- Covers the brake, encoder and inner connector at the rear of a servo drive, and holds its cable socket.
- Datum: the drive's axis and its steel rear face, z to the rear. The drive is 62 mm across.
- Inside: brake 46 mm across up to z = 25, encoder up to 39, a connector 25 mm square up to 47.
- On a 56 mm circle: M3 screw heads, 5.5 mm across, at 0, 60, 180 and 240°, to be reached with the cap on; free M3 threads, 5 mm deep, at 120 and 300°.
- Socket, toward 270°: thread M16 x 1.5, nut 19 mm across flats and 3 mm thick, out of a spanner's reach. Its plug, 19 mm across and 42 mm long, comes from the front, alongside the drive.
- A plate lies 100 mm from the axis on that side.
- Only plugging forces.
- Yearly need: 360.

A round cover with a side pocket and deep flutes would need a costly mould, and 360 a year don't repay one. I print it in PA12.

The cap is 62 mm across and 50 mm long with 2 mm walls, which leaves 1 mm behind the connector. Six flutes run along its outside. Four are open to the drive's face, so a key reaches the screw heads. Two end on 4 mm feet, through which the cap is screwed down. The flutes' 1 mm walls pass the brake by 0.8 mm.

The socket sits in a box on the side, its axis 45 mm from the drive's. The plug's underside is then at 35.5 mm, 4.5 mm clear of the drive. The wall round the 16.3 mm hole is 4 mm thick, because it takes the push of plugging. The box is 19.6 mm wide inside, so its walls keep the 19 mm nut from turning.

CAD program (build123d, mm):

```python
"""Encoder cap. z counts along the drive's axis from the middle of the robot's arm, in front of reducer and motor: the drive's rear face, the brief's z = 0, is at BRAKE_Z = 97.5."""

import math
from collections import namedtuple
from build123d import *

UP = (0, 0, 1)
DOWN = (0, 0, -1)
STANDING = (Align.CENTER, Align.CENTER, Align.MIN)
PITCH = {2: 0.4, 3: 0.5, 4: 0.7, 5: 0.8, 6: 1, 8: 1.25, 10: 1.5, 12: 1.5, 16: 1.5, 25: 1}
TAP_DRILL = {2: 1.6, 3: 2.5, 4: 3.3, 5: 4.2, 6: 5, 8: 6.8, 10: 8.5, 12: 10.5, 16: 14.5}
CLEARANCE = {2: 2.4, 3: 3.4, 4: 4.5, 5: 5.5, 6: 6.6, 8: 9}
COUNTERBORE = {2: 4.5, 3: 6.5, 4: 8, 6: 11, 8: 15}
REAM_STOCK = 0.2
REAM_RUN_OUT = 0.6
PANEL_HOLE = 16.3
PANEL_FLATS = 19
Holes = namedtuple("Holes", "kind d depth way spots through seat seat_d", defaults=(True, 0, 0))


def plain(d, depth, way, spots):
    return Holes("drill", d, depth, way, spots)


def clearance(m, depth, way, spots, seat=0):
    """Holes that a screw M passes, counterbored if seat is given. They enter from the face that looks along way."""
    return Holes("drill", CLEARANCE[m], depth, way, spots, True, seat, COUNTERBORE[m] if seat else 0)


def pilot_hole(holes):
    """Diameter and depth of the drill that goes before the tap or reamer."""
    if holes.kind == "tap":
        return TAP_DRILL[holes.d], holes.depth + (0 if holes.through else 3 * PITCH[holes.d])
    if holes.kind == "ream":
        return round(holes.d - (REAM_STOCK if holes.d < 13 else 0.5), 1), holes.depth + (0 if holes.through else REAM_RUN_OUT)
    return holes.d, holes.depth


def drill(table):
    """Cuts a table of holes into the part that is being built."""
    for holes in table.values():
        with Locations(*[Plane(spot, z_dir=-Vector(holes.way)).location for spot in holes.spots]):
            for d, depth in {(holes.d, holes.depth), pilot_hole(holes), (holes.seat_d, holes.seat)}:
                if depth:
                    Cylinder(d / 2, depth, align=STANDING, mode=Mode.SUBTRACT)


def on(z, points):
    return [(x, y, z) for x, y in points]


def polar(r, angles):
    return [(r * math.cos(math.radians(a)), r * math.sin(math.radians(a))) for a in angles]


def corners(points, closed=True):
    """Points (x, y), (x, y, radius) or (x, y, -chamfer) as (x, y, radius of the arc that ends there, + to the left)."""
    path = []
    for k, (x, y, *size) in enumerate(points):
        if not size or not size[0] or (not closed and k in (0, len(points) - 1)):
            path.append((x, y, 0))
            continue
        here = Vector(x, y)
        back, ahead = ((Vector(*points[n % len(points)][:2]) - here).normalized() for n in (k - 1, k + 1))
        reach = size[0] / math.tan(math.radians(back.get_angle(ahead)) / 2) if size[0] > 0 else -size[0]
        start, end = here + back * reach, here + ahead * reach
        path += [(start.X, start.Y, 0), (end.X, end.Y, math.copysign(max(size[0], 0), ahead.cross(back).Z))]
    return path


def outline(points, plane=Plane.XY):
    """A closed sketch through rounded or chamfered corners."""
    path = corners(points)
    with BuildSketch(plane) as sketch:
        with BuildLine():
            for (*start, _), (*end, radius) in zip(path, path[1:] + path[:1]):
                if radius:
                    RadiusArc(tuple(start), tuple(end), -radius)
                elif math.dist(start, end) > 1e-6:
                    Line(tuple(start), tuple(end))
        make_face()
    return sketch.sketch


def oblong(x0, x1, y0, y1, r=0):
    return [(x0, y0, r), (x1, y0, r), (x1, y1, r), (x0, y1, r)]


def slab(points, z0, z1, mode=Mode.ADD):
    extrude(outline(points, Plane.XY.offset(z0)), z1 - z0, dir=UP, mode=mode)


STRAIN_WAVE_CUP_W = 6  # circular spline width
STRAIN_WAVE_CUP_L = 28.5  # length over all
STRAIN_WAVE_CUP_P = 4.0  # how far the input hub stands above the circular spline
DRIVE_D = 62
SEAL_W = 4
ROLLER_W = 8
ROLLER_Z = 14.5
ROLLER_BACK = ROLLER_Z + ROLLER_W
NUT_T = 5
NUT_ROOM = 1
SPLINE_W = STRAIN_WAVE_CUP_W
WAVE_L = SPLINE_W + STRAIN_WAVE_CUP_P
FLEX_L = STRAIN_WAVE_CUP_L - WAVE_L
FLEX_Z = ROLLER_BACK + NUT_T + NUT_ROOM  # the cup's boss lies on the output shaft's end face
SPLINE_Z = FLEX_Z + FLEX_L
MOTOR_FRONT = SPLINE_Z + WAVE_L + 0.5
INPUT_SEAL_Z = MOTOR_FRONT + 1
BEARING_W = 6
FRONT_BEARING_Z = INPUT_SEAL_Z + SEAL_W + 0.5
MOTOR_FLOOR = FRONT_BEARING_Z + BEARING_W
STATOR_Z = MOTOR_FLOOR + 5
SHIELD_Z = STATOR_Z + 16.5
BRAKE_Z = SHIELD_Z + 7
CAP_L, CAP_WALL, CAP_FOOT, CAP_FLUTE_R, CAP_FLUTE_WALL = 50, 2, 4, 3.2, 1
CAP_END = BRAKE_Z + CAP_L
OUTLET_W, OUTLET_L, OUTLET_AT, OUTLET_END, OUTLET_WALL = PANEL_FLATS + 0.6 + 2 * CAP_WALL, 34, -45, -58.5, 4
TIE_CIRCLE, TIE_ANGLES, CAP_ANGLES = 56, (0, 60, 180, 240), (120, 300)
CAP_SCREWS = polar(TIE_CIRCLE / 2, CAP_ANGLES)
CAP_HOLES = {"screws": clearance(3, CAP_FOOT, UP, on(BRAKE_Z + CAP_FOOT, CAP_SCREWS)),
             "socket": plain(PANEL_HOLE, OUTLET_WALL, DOWN, [(0, OUTLET_AT, CAP_END - OUTLET_L)])}

with BuildPart() as cap:
    with Locations((0, 0, BRAKE_Z)):
        Cylinder(DRIVE_D / 2, CAP_L, align=STANDING)
    chamfer(cap.edges().sort_by(Axis.Z)[-1], 1.5)
    slab(oblong(-OUTLET_W / 2, OUTLET_W / 2, OUTLET_END, -DRIVE_D / 2 + 4, 3), CAP_END - OUTLET_L, CAP_END)
    with BuildSketch(Plane.XY.offset(BRAKE_Z)):
        Circle(DRIVE_D / 2 - CAP_WALL)
        with PolarLocations(TIE_CIRCLE / 2, 6):
            Circle(CAP_FLUTE_R + CAP_FLUTE_WALL, mode=Mode.SUBTRACT)
            Rectangle(4, 2 * (CAP_FLUTE_R + CAP_FLUTE_WALL), align=(Align.MIN, Align.CENTER), mode=Mode.SUBTRACT)
    extrude(amount=CAP_L - CAP_WALL, mode=Mode.SUBTRACT)
    slab(oblong(CAP_WALL - OUTLET_W / 2, OUTLET_W / 2 - CAP_WALL, OUTLET_END + CAP_WALL, -DRIVE_D / 2 + 6, 1),
         CAP_END - OUTLET_L + OUTLET_WALL, CAP_END - CAP_WALL, Mode.SUBTRACT)
    for angles, floor in ((TIE_ANGLES, 0), (CAP_ANGLES, CAP_FOOT)):  # flutes for the screws' heads
        with BuildSketch(Plane.XY.offset(BRAKE_Z + floor)):
            with Locations(*[Rot(0, 0, a) * Pos(TIE_CIRCLE / 2 + 2, 0) for a in angles]):
                SlotCenterToCenter(4, 2 * CAP_FLUTE_R)
        extrude(amount=CAP_L, mode=Mode.SUBTRACT)
    drill(CAP_HOLES)

result = cap.part
```
